- Job: carries gas from a panel fitting into a small pressure gauge, and carries the gauge itself. 3,000 a year.
- Datum: the crown of its sealing bead; distances run toward the gauge.
- Seal: round bead on a 7.85 mm circle, pressed into a metal gasket 11.9 x 5.6 x 0.7 mm.
- Swivel nut: 12.9 mm bore. It pulls forward on a face at 4.8 mm and has a 9.1 mm hole behind that. It goes on from the gauge end and must turn freely.
- Gauge body: back face at 9.5 mm, 8 mm hole, gas-side floor at 11.5 mm. The joint is closed from that floor; nothing may stand more than 0.4 mm above it.
- Passage at least 4 mm clear.
- Load: 200 N sideways, up to 20.5 mm beyond the body's back face.
- Dry high-purity gases; no crevices or grease.

I turn this from 316L bar, which welds cleanly and takes an electropolish. Bead and bore come from one chucking, so they run true to each other.

The bead is a round ridge 1.6 mm wide and 0.4 mm proud. Behind it, an 11.4 mm head leads to a 12.65 mm collar that ends at 4.8 mm, where the nut pulls. The neck is 8.9 mm, so the nut's 9.1 mm hole slides over it and turns.

At 9.5 mm the neck steps down to a 7.96 mm tube. The step bears on the body's back, and the tube ends flush with the floor, ready for a weld from the gas side.

The straight 4.6 mm bore leaves enough wall for the hand load: 200 x 20.5 = 4,100 N·mm on the tube's 44 mm³ section modulus is 93 MPa, against a yield of about 170 MPa.

The part in build123d (millimetres):

```python
"""Gland."""

from build123d import *

PLAY = 0.04
EDGE = 0.2
PORT_L = 22.2  # from the nut's mouth to the back of the case
BEAD_DEPTH, BEAD_D, BEAD_H, BEAD_W = 12.7, 7.85, 0.4, 1.6  # sealing bead
HEAD_D, HEAD_END, COLLAR_D, COLLAR_END = 11.4, 2.4, 12.65, 4.8
NECK_D, TUBE_D, GAS_BORE = 8.9, 8, 4.6
GLAND_L = PORT_L - BEAD_DEPTH
BODY_T = 2.8
CHAMBER_H = 0.4
WELL_H = 0.4
TUBE_L = BODY_T - CHAMBER_H - WELL_H


def barrel(d, z0, z1, mode=Mode.ADD):
    """A cylinder on the axis of the piece being built."""
    with Locations((0, 0, (z0 + z1) / 2)):
        Cylinder(d / 2, z1 - z0, mode=mode)


def rim(piece, d, z):
    """The round edge of diameter d at height z."""
    return [e for e in piece.edges().filter_by(GeomType.CIRCLE) if abs(e.radius - d / 2) + abs(e.arc_center.Z - z) < 1e-4]


with BuildPart() as gland:
    with BuildSketch(Plane.XZ):
        with BuildLine():
            bead = ThreePointArc(((BEAD_D - BEAD_W) / 2, BEAD_H), (BEAD_D / 2, 0), ((BEAD_D + BEAD_W) / 2, BEAD_H))
            Line(bead @ 0, bead @ 1)
        make_face()
    revolve(axis=Axis.Z)
    barrel(HEAD_D, BEAD_H, HEAD_END)
    barrel(COLLAR_D, HEAD_END, COLLAR_END)
    barrel(NECK_D, COLLAR_END, GLAND_L)
    barrel(TUBE_D - PLAY, GLAND_L, GLAND_L + TUBE_L)
    chamfer(rim(gland, HEAD_D, BEAD_H) + rim(gland, COLLAR_D, HEAD_END), EDGE)
    Hole(GAS_BORE / 2)

result = gland.part
```
